- Purpose: presses on the upper end of a chair's recline spring when a bolt pulls it down.
- Datum: the spring's upper face at the softest setting, on the bolt's axis; z up.
- Spring: 39 mm outside, 21 bore, up to 4.4 kN. It must stay centred.
- Bolt: M10, hexagon head 16 across flats and 6.4 high. The nut below is turned by hand, so the head must not turn.
- On both sides stand steel legs, 48.6 mm apart.
- Below, round the bolt, stands a fixed stop tube, 13 mm outside and 11 bore, with its end at z = -17.5. The bar must land on it after 5.5 mm of travel.
- Above, a steel sheet at z = 7 has a 22 mm hole on the axis.
- 30,000 a year, indoors.

One piece has to press, centre, key a bolt head and act as a stop. All these features lie along the bolt's axis, so the part can be pressed from powder and sintered in steel with no undercut and little machining.

- **Plate:** 47.6 x 40 x 4.5 mm. Its ends clear the legs by 0.5 mm each, so the legs stop it turning.
- **Spigot:** 20 mm across in the spring's 21 mm bore. It reaches 12 mm down and meets the stop tube after exactly 5.5 mm.
- **Pocket:** a 16.2 mm hexagon, 3 mm deep, keys the bolt's head. It lies over the spigot, so it doesn't thin the loaded plate. The head's top rises into the hole above.

The spring bears about 5 mm outside the spigot's edge: 4,400 / (π x 20) x 5 = 350 Nmm per mm of edge. On 4.5 mm that is 104 MPa.

CAD program (FreeCAD, mm):

```python
"""Spring bar. The stirrup's legs keep it from turning, its pocket keys the bolt's head, and its spigot centres the spring."""

import math

import FreeCAD as App
import Part
from FreeCAD import Vector

PLAY = 0.3
STIRRUP_W = 58.6
STIRRUP_T = 5
SPRING_BORE = 21
BAR_W = 40
BAR_T = 4.5
BAR_SPIGOT = 12
BOLT_D = 10
BOLT_FLATS = 16
BOLT_SEAT = 1.5

BAR_L, SPIGOT_D, BAR_HOLE = STIRRUP_W - 2 * STIRRUP_T - 1, SPRING_BORE - 1, BOLT_D + PLAY

bar = Part.makeBox(BAR_L, BAR_W, BAR_T, Vector(-BAR_L / 2, -BAR_W / 2, 0))
corners = [e for e in bar.Edges if abs(e.tangentAt(e.FirstParameter).z) > 0.9]
bar = bar.makeFillet(4, corners)

spigot = Part.makeCylinder(SPIGOT_D / 2, BAR_SPIGOT, Vector(0, 0, -BAR_SPIGOT))

hex_r = (BOLT_FLATS + 0.2) / 3 ** 0.5
points = [
    Vector(hex_r * math.cos(math.radians(60 * i)), hex_r * math.sin(math.radians(60 * i)), BOLT_SEAT)
    for i in range(6)
]
pocket = Part.Face(Part.makePolygon(points + points[:1])).extrude(Vector(0, 0, BAR_T - BOLT_SEAT))

hole = Part.makeCylinder(BAR_HOLE / 2, BAR_SPIGOT + BAR_T, Vector(0, 0, -BAR_SPIGOT))

result = bar.fuse(spigot).cut(pocket).cut(hole).removeSplitter()
Part.show(result)
```
